The last piece of a 6 kg robot arm. Renters bolt their grippers to it, often and not gently, and it is hosed down.

Distances run outward from the reducer's output face:

- Output: Ø31, six M3 threads on Ø13.5, Ø6.5 centre hole, and a radial slot 3.3 deep for a Ø3 dowel 12.5 from the axis.
- Surrounding nose: bore Ø55, rim at 1. It doesn't turn, and has a zero mark in its rim. The reducer's seal lies inside it.
- Tool face at 12, to ISO 9409-1-31.5-4-M5: Ø40 h8 boss, Ø20 H7 recess, four M5 and one Ø5 H7 pin hole on Ø31.5.
- Peak torque 12 N m. A 4 kg tool, 200 beyond the tool face, tips it with 8.3 N m.
- The zero position must be visible from outside.
- 400 a year.

The working face stays bare, is rubbed by every tool change and gets wet, so paint or plain steel won't last. I turn it from 303 stainless, then drill, ream and tap.

The Ø20 recess goes 9 deep and leaves a 3 mm floor. The six M3 heads lie in it, below the tool face. At peak each screw carries 12 ÷ 0.00675 ÷ 6 = 300 N by friction. At 0.15 that takes 2 kN of clamp, and an M3 of class 10.9 gives about 3. The dowel fixes the angle: its hole in the back is reamed to 2.98 and is 3 deep. A short spigot in the output's centre hole keeps the flange concentric.

M5 threads through all 12 mm would open over the edge of the Ø31 output. With no tool on, a jet would go straight through them to the reducer's seal, and a tool screw that reached in more than 12 would push the flange off the output. So they are blind: tapped 8 deep, in holes drilled 9.3 deep, whose points leave 1.4 mm. Eight is 1.6 times the thread, enough for an M5 in 303. Tool screws must reach in no more than 8, or they jam before they clamp the gripper. The pin hole is 7 deep.

A Ø53 collar, from 1.5 to 4.5, turns just ahead of the nose and keeps direct jets off the reducer's seal. A notch in its edge, in line with the pin hole, marks zero.

CAD program (build123d, mm):

```python
"""Tool flange."""

import math
from typing import NamedTuple
from build123d import *

X, Y, Z = Vector(1, 0, 0), Vector(0, 1, 0), Vector(0, 0, 1)
DOWN = (Align.CENTER, Align.CENTER, Align.MAX)
PITCH = {2: 0.4, 2.5: 0.45, 3: 0.5, 4: 0.7, 5: 0.8, 6: 1, 12: 1}
CLEARANCE = {2: 2.4, 3: 3.4, 4: 4.5, 5: 5.5, 6: 6.6}
SUNK_HEAD = 2.24  # ISO 10642, times the thread
LEAD_IN = 0.5  # chamfer at seats and spigots
PLAY = 0.03  # comes off a pilot
LAND = {3: 5.2, 4: 6.5}


def facing(origin, way, x_dir=None):
    """A place whose +z points along way."""
    return Plane(origin, x_dir or (Y if abs(Vector(way).X) > 0.9 else X), way).location


def ring(pcd, count, start=0):
    return [(pcd / 2 * math.cos(a), pcd / 2 * math.sin(a)) for a in (math.radians(start + 360 * k / count) for k in range(count))]


def on(face, points, z=0):
    return [face * Pos(a, b, z) for a, b in points]


class Screws(NamedTuple):
    """A set of screws: grip runs from under the heads to the tapped face; through is the tapped wall's thickness, 0 for blind holes."""
    d: int
    length: float
    grip: float
    seats: list
    through: float = 0
    sunk: bool = False

    def moved(self, place):
        return self._replace(seats=[place * seat for seat in self.seats])

    @property
    def thread(self):
        return self.through or self.length - self.grip + 1.5 * PITCH[self.d] + 0.1

    @property
    def drilled(self):
        return self.through or self.thread + 1.5 * PITCH[self.d] + 0.1

    @property
    def lands(self):
        return [Land(seat * Pos(0, 0, -self.grip), LAND[self.d]) for seat in self.seats]


class Land(NamedTuple):
    """It is left standing on a gasket's seat, with its top at the place."""
    place: Location
    d: float


class Pin(NamedTuple):
    """A pin that is sunk so deep in the face at place."""
    place: Location
    d: float
    sunk: float


class Mark(NamedTuple):
    """A zero mark: a plunge of the cutter d into the edge of the face at place."""
    place: Location
    d: float = 2
    depth: float = 4


WRIST = 75
CLOCK_LENGTH = 6
CLOCK_SEAT = 2.98


class Cup(NamedTuple):
    """A cup-type strain wave unit. Its output face lies on z = 0, its mounting flange at -z."""
    size: int
    output: float
    output_length: float
    centre: float
    body: float
    setback: float
    flange: float
    flange_length: float
    length: float
    pcd: float
    spigot: float
    grams: tuple  # housing, flexspline, wave generator


J6_REDUCER = Cup(14, 31, 9, 6.5, 43, 1, 55, 10, 25, 49, 0, (225, 75, 50))  # the flat pattern of size 14
NOSE_FRONT = 64
NOSE_PCD = 64
NOSE_FLOOR = 6
FLANGE_LENGTH, FLANGE_COLLAR, COLLAR_FROM, COLLAR_TO = 12, 53, 1.5, 4.5
FLANGE_D, FLANGE_RECESS, FLANGE_PCD, FLANGE_PIN = 40, 20, 31.5, (5, 7)  # ISO 9409-1-31.5-4-M5
FLANGE_FLOOR, FLANGE_SPIGOT = 3, 2
J6_MOTOR_FACE = WRIST - FLANGE_LENGTH - J6_REDUCER.length - NOSE_FLOOR
J6_CLOCK = Pin(facing((0, 12.5, 0), -Z), CLOCK_SEAT, CLOCK_LENGTH / 2)  # pressed into the flange's back while its tool face lies on the anvil
J6_MARKS = [Mark(Pos(0, 1 - NOSE_PCD / 2, NOSE_FRONT - J6_MOTOR_FACE), depth=1), Mark(Pos(0, -FLANGE_COLLAR / 2, COLLAR_TO), depth=COLLAR_TO - COLLAR_FROM)]  # the nose's, measured from the J6 motor's face, and the flange's; both lie toward -y, which is up at zero
FLANGE_SCREWS = Screws(3, 8, FLANGE_FLOOR, on(Pos(0, 0, FLANGE_FLOOR), ring(13.5, 6)))
TOOL_HOLES = Screws(5, 6.7, 0, on(Pos(0, 0, FLANGE_LENGTH), ring(FLANGE_PCD, 4, 45)))  # blind, to keep jets and long screws off the reducer: this length gives 8 of thread, in holes drilled 9.3 deep


def turned(profile):
    """The solid of revolution about z of the corners (radius, z)."""
    with BuildPart() as part:
        with BuildSketch(Plane.XZ):
            with BuildLine():
                Polyline(*[p for p, before in zip(profile, [profile[-1], *profile]) if math.dist(p, before) > 0.001], close=True)
            make_face()
        revolve(axis=Axis.Z)
    return part.solid()


def cut(*solids):
    add(list(solids), mode=Mode.SUBTRACT)


def tapped(*sets):
    """Threads at their major diameter, with the tap drill's further depth."""
    tools = []
    for s in sets:
        core = [((s.d - PITCH[s.d]) / 2, -s.thread), ((s.d - PITCH[s.d]) / 2, -s.drilled)] if not s.through else []
        hole = turned([(0, 0), (s.d / 2, 0), (s.d / 2, -s.thread), *core, (0, -s.drilled)])
        tools += [hole.moved(seat * Pos(0, 0, -s.grip)) for seat in s.seats]
    cut(*tools)


def cleared(s, recess=0, over=0):
    """Clearance holes, countersunk for sunk screws, or under a counterbore of diameter recess and height over."""
    r, cone = CLEARANCE[s.d] / 2, SUNK_HEAD * s.d / 2
    top = [(0, 0), (cone, 0), (r, r - cone)] if s.sunk else [(0, over), (recess / 2, over), (recess / 2, 0), (r, 0)] if recess else [(0, 0), (r, 0)]
    hole = turned([*top, (r, -s.grip), (0, -s.grip)])
    cut(*[hole.moved(seat) for seat in s.seats])


def sunk_in(*holes):
    """The holes of pins, drains and zero marks."""
    for place, d, depth in holes:
        with Locations(place):
            Cylinder(d / 2, depth, align=DOWN, mode=Mode.SUBTRACT)


def hub_profile(r, z0, z1, edge=LEAD_IN):
    """An outside diameter from z0 up to z1 with a lead-in at z1."""
    return [(r, z0), (r, z1 - edge), (r - edge, z1)]


FLANGE_PILOT = (J6_REDUCER.centre - PLAY) / 2
FLANGE = [(0, -FLANGE_SPIGOT), (FLANGE_PILOT - 0.3, -FLANGE_SPIGOT), (FLANGE_PILOT, 0.3 - FLANGE_SPIGOT), (FLANGE_PILOT, 0), (FLANGE_D / 2, 0), (FLANGE_D / 2, COLLAR_FROM),
          *hub_profile(FLANGE_COLLAR / 2, COLLAR_FROM, COLLAR_TO), *hub_profile(FLANGE_D / 2 - 0.01, COLLAR_TO, FLANGE_LENGTH),
          (FLANGE_RECESS / 2 + LEAD_IN, FLANGE_LENGTH), (FLANGE_RECESS / 2, FLANGE_LENGTH - LEAD_IN), (FLANGE_RECESS / 2, FLANGE_FLOOR), (0, FLANGE_FLOOR)]
FLANGE_PIN_AT = (0, -FLANGE_PCD / 2, FLANGE_LENGTH)

with BuildPart() as flange:
    add(turned(FLANGE))
    cleared(FLANGE_SCREWS)
    tapped(TOOL_HOLES)
    sunk_in(Pin(Pos(FLANGE_PIN_AT), *FLANGE_PIN), J6_CLOCK, J6_MARKS[1])

result = flange.solid()
```
